A chain drives the rollers of a conveyor table along the inside of one side, and fingers must be kept out of it from above; 20 tables are made a year. From the table side's front end, its outer face and the level of the roller tops: the side runs 2065 mm back and ends 13 mm below that level. It has M4 threads 135, 695, 1255 and 1815 mm back, 40 mm down. Sprockets reach to 1.5 mm below the level. An inner wall 44 to 46 mm inside the face ends 2 mm above it. A gearbox on the outer face, 1940 to 2084 mm back, reaches up to 14 mm below the level. Its motor's 160 mm round flange is centred 2050 mm back and 42.5 mm outside, at the guard's height. A bracket 4 mm thick covers the outer face over the front 57 mm, up to the side's top edge.

The gap to be closed is a long slot between the table side and the inner wall. One L-shaped sheet does it: a 2 mm top, 52 mm wide, that rests on the inner wall and reaches 4 mm past it, and a skirt outside that takes the screws.

The top's underside is 2 mm above the roller tops, which clears the turning sprockets by 3.5 mm. The skirt hangs 54 mm down, just enough to go 10 mm below the four M4 screws.

Where the gearbox and the front bracket sit against the table side, the skirt is cut back to its top 16 mm. At the motor, the rear corner is cut in straight lines round the flange, 2 mm clear where they run closest, so the flange itself covers most of the opening. The skirt's rear end and the outer end of the slanting cut lie 1978 mm from the side's front end, so that, seen from above, no gap at the flange is wider than 6 mm. If both ended 10 mm further forward, the gap where they meet would open to 14 mm, and a finger could reach the chain some 45 mm below.

S235 sheet, laser-cut with all notches, folded once over 1981 mm and painted. It lifts off after four screws.

CAD program (CadQuery, mm):

```python
"""Chain guard. Cut back for the roller drive, whose flange covers most of the notch, and for the front bracket. The origin is on top, 4 mm above the roller tops, over the outer face of the table's side and 35 mm ahead of its front end; x points forward and y outward."""

import math
import cadquery as cq

CLEAR = {3: 3.4, 4: 4.5, 5: 5.5, 6: 6.6, 8: 9, 10: 11, 12: 13.5, 16: 16.5}
SMALL = dict(centres=50, half=60, width=85, flange=160)  # size 50 worm box, IEC 71 B5 motor
TABLE_Y = 670
TABLE_Z = (645, 762)
TABLE_T = 4
TABLE_REAR = {-1: -1985, 1: -2100}
FEED_X = -2035
WEAR_STRIP = (40, 25)
GUARD_X, GUARD_T, GUARD_TOP, GUARD_SCREWS, GUARD_SCREW_Z = (TABLE_REAR[1], -32), 2, 779, (-1850, -1290, -730, -170), 735
WALL_Y = TABLE_Y - TABLE_T - WEAR_STRIP[0]
END_STOP_SCREWS = [(-58, 715), (-82, 715)]


def polar(r, degrees):
    return (r * math.cos(math.radians(degrees)), r * math.sin(math.radians(degrees)))


t, low, edge = GUARD_T, GUARD_SCREW_Z - 10 - GUARD_TOP, TABLE_Z[1] + 1 - GUARD_TOP
inner = WALL_Y - 3 * t - TABLE_Y
motor, r = (FEED_X - SMALL["centres"], SMALL["width"] / 2), SMALL["flange"] / 2 + 2
notch = [(motor[0] + x, motor[1] + y) for x, y in (polar(r / math.cos(math.radians(15)), a) for a in (-75, -45, -15))]
skirt_end = notch[2][0] - 10  # so far back that no gap to the flange is wider than 6

# Sheet with a square bend of inside radius t
part = (
    cq.Workplane("YZ", origin=(GUARD_X[0], 0, 0))
    .moveTo(t, low)
    .lineTo(t, -2 * t)
    .tangentArcPoint((-t, 0), relative=False)
    .lineTo(inner, 0)
    .lineTo(inner, -t)
    .lineTo(-t, -t)
    .tangentArcPoint((0, -2 * t), relative=False)
    .lineTo(0, low)
    .close()
    .extrude(GUARD_X[1] - GUARD_X[0])
)

for start, end in ((GUARD_X[0], FEED_X + SMALL["half"] + 3), (END_STOP_SCREWS[1][0] - 13, GUARD_X[1])):
    part = part.cut(cq.Workplane(origin=(start, 0, low)).box(end - start, t, edge - low, centered=False))

part = part.cut(
    cq.Workplane("XY")
    .workplane(offset=low)
    .polyline([(GUARD_X[0], t), (GUARD_X[0], notch[0][1]), *notch[:2], (skirt_end, -2 * t), (skirt_end, t)])
    .close()
    .extrude(-2 * low)
)

part = part.cut(
    cq.Workplane("XZ")
    .pushPoints([(x, GUARD_SCREW_Z - GUARD_TOP) for x in GUARD_SCREWS])
    .circle(CLEAR[4] / 2)
    .extrude(-t)
)

result = part
```
